- Closes the back of a 433 mm wide battery case and carries its connections. 4,000 a year, indoors.
- Datum: middle of the case's lower edge; x right seen from the front, z up. Outer face at y 375.
- Case tabs behind the panel: M3 threads at x ±208, z 26.25/60.25. Floor top z 1.2, cover underside z 85.3; flush M3 screws through both at x 0/±162, y 367.
- At (x, z): breaker (187, 67) and fuse holder (-2, 15), 12 mm bushes with a flat 5 from centre; mains inlet (155, 67), 27.5 x 20; M4 earth stud (128, 67); 40 mm fan (80, 58), 4.2 mm screws 32 apart, which also hold a wire finger guard outside.
- DC sockets (-185, 55) and (35, 55): 16 x 32 upright, M3 screws 44 apart.
- Fuse hatch (-75, 48): liner 68 x 56, cover screws M3 80 apart; a fuse block hangs on screws 100 x 54 apart.
- Charger air near (170, 31): 1,000 mm² at least, no opening over 4 mm.

Many openings in one flat face call for punching, and a brake then bends a 14 mm flange at top and bottom. I use 1.2 mm galvanised steel; its bare zinc also lets the screws carry the earth from the panel's stud to the case.

The flanges carry three drawn M3 collars each, for the screws from floor and cover. Between the case's corner bends the face widens to 430 mm, so that it covers the tabs, with plain 3.4 mm holes there. Six more collars hold the DC sockets and the hatch cover, which must be screwed from outside with no nut behind.

Breaker and fuse holder get round holes with a flat, so they can't turn when their nuts are tightened. The sockets' openings have 0.5 mm of play, the liner's 0.4.

For air I take 14 x 10 holes of 3.2 mm: 140 x 8.04 = 1,126 mm². At a pitch of 4.5 mm, 1.3 mm of steel stays between them, just over the sheet's thickness, which the punch needs.

The part in CadQuery (millimetres):

```python
"""Rear panel."""

import math

import cadquery as cq

WIDTH, DEPTH, HEIGHT = 433, 375, 86.5  # EIA-310 2U bay: 450 x 88.9
MID = HEIGHT / 2
T = 1.2
BEND_R = 1.2
CORNER = BEND_R + T
REAR_SCREW_X, REAR_SCREW_Y = (-162, 0, 162), 367
FLANGE, FLANGE_X = 14, 211
M3 = 3
M3_CLEAR = 3.4
M4 = 4
COLLAR_H = 1.1
VENT_D = 3.2
POLES = 16
BLOCK_X = -75
FUSE_PITCH = 30
FUSE_Y = 48
LINK_Y = FUSE_Y + FUSE_PITCH / 2
LINER_W = 68
LINER_H = 56
BREAKER, INLET, EARTH, FAN, HOLDER, AIR_INLET = (187, 67), (155, 67), (128, 67), (80, 58), (-2, 15), (170, 31)
AIR_PITCH, AIR_HOLES = 4.5, (14, 10)
PORTS = [(BLOCK_X + dx, LINK_Y - POLES / 2) for dx in (110, -110)]
PORT_W = 16
PORT_H = 32
PORT_HOLES = 44
INLET_W = 27.5
INLET_H = 20
BUSH_D, BUSH_FLAT = 12, 5  # of breaker and fuse holder
FAN_HOLES = 32
FAN_BORE = 37
HATCH, HATCH_HOLES = (BLOCK_X, FUSE_Y), 80
TAB_SCREW_X, TAB_SCREW_PITCH = 208, 34
BOTH = (-1, 1)


def grid(centre, dx, dz, nx=2, nz=2):
    """Points (x, z) of a grid about its centre."""
    x, z = centre
    return [(x + (i - (nx - 1) / 2) * dx, z + (j - (nz - 1) / 2) * dz) for i in range(nx) for j in range(nz)]


REAR_SCREWS = [(x, REAR_SCREW_Y) for x in REAR_SCREW_X]
TAB_SCREWS = grid((0, MID), 2 * TAB_SCREW_X, TAB_SCREW_PITCH)
PORT_SCREWS = [(x, z + end * PORT_HOLES / 2) for x, z in PORTS for end in BOTH]
HATCH_SCREWS = [(HATCH[0] + end * HATCH_HOLES / 2, HATCH[1]) for end in BOTH]
FAN_SCREWS = grid(FAN, FAN_HOLES, FAN_HOLES)
BLOCK_POSTS = grid((BLOCK_X, FUSE_Y), 100, 54)

toe = DEPTH - FLANGE


def bar(inset, radius):
    """A solid bar along x with its two rear edges rounded; the smaller cut from the larger leaves a channel open to the front."""
    return (
        cq.Workplane("YZ", origin=(-FLANGE_X, toe, T + inset))
        .rect(FLANGE - inset, HEIGHT - 2 * (T + inset), centered=False)
        .extrude(2 * FLANGE_X)
        .edges("|X and >Y")
        .fillet(radius)
    )


def collars(plane, places, height):
    """Drawn collars, to be tapped M3."""
    return plane.pushPoints(places).circle((M3 + T) / 2).extrude(height)


# The rear face, drawn in (x, z), that extrudes toward the front
back = cq.Workplane("XZ", origin=(0, DEPTH, 0))

panel = (
    bar(0, CORNER)
    .cut(bar(T, BEND_R))
    .union(back.moveTo(0, MID).rect(WIDTH - 3, HEIGHT - 2 * (CORNER + 2 * T)).extrude(T))
    .union(collars(cq.Workplane("XY", origin=(0, 0, T)), REAR_SCREWS, T + COLLAR_H))
    .union(collars(cq.Workplane("XY", origin=(0, 0, HEIGHT - T)), REAR_SCREWS, -(T + COLLAR_H)))
    .union(collars(back, PORT_SCREWS + HATCH_SCREWS, T + COLLAR_H))
    .cut(cq.Workplane("XY").pushPoints(REAR_SCREWS).circle(M3 / 2).extrude(HEIGHT))
)

# Screw holes
panel = (
    panel.copyWorkplane(back)
    .pushPoints(PORT_SCREWS + HATCH_SCREWS).circle(M3 / 2).cutBlind(T + COLLAR_H)
    .pushPoints(TAB_SCREWS + BLOCK_POSTS).circle(M3_CLEAR / 2).cutBlind(T)
    .pushPoints(FAN_SCREWS).circle(4.5 / 2).cutBlind(T)
    .pushPoints([EARTH]).circle(M4 / 2).cutBlind(T)
)

# Panel bushes with a flat, so that they can't turn
bush_r, bush_flat = BUSH_D / 2 + 0.1, BUSH_FLAT + 0.1
half_flat = math.sqrt(bush_r**2 - bush_flat**2)
for x, z in (BREAKER, HOLDER):
    panel = (
        panel.moveTo(x - half_flat, z + bush_flat)
        .threePointArc((x, z - bush_r), (x + half_flat, z + bush_flat))
        .close()
        .cutBlind(T)
    )

# Windows and air
panel = (
    panel.pushPoints([INLET]).rect(INLET_W, INLET_H).cutBlind(T)
    .pushPoints([HATCH]).rect(LINER_W + 0.4, LINER_H + 0.4).cutBlind(T)
    .pushPoints(PORTS).rect(PORT_W + 0.5, PORT_H + 0.5).cutBlind(T)
    .pushPoints([FAN]).circle(FAN_BORE / 2).cutBlind(T)
    .pushPoints(grid(AIR_INLET, AIR_PITCH, AIR_PITCH, *AIR_HOLES)).circle(VENT_D / 2).cutBlind(T)
)

result = panel
```
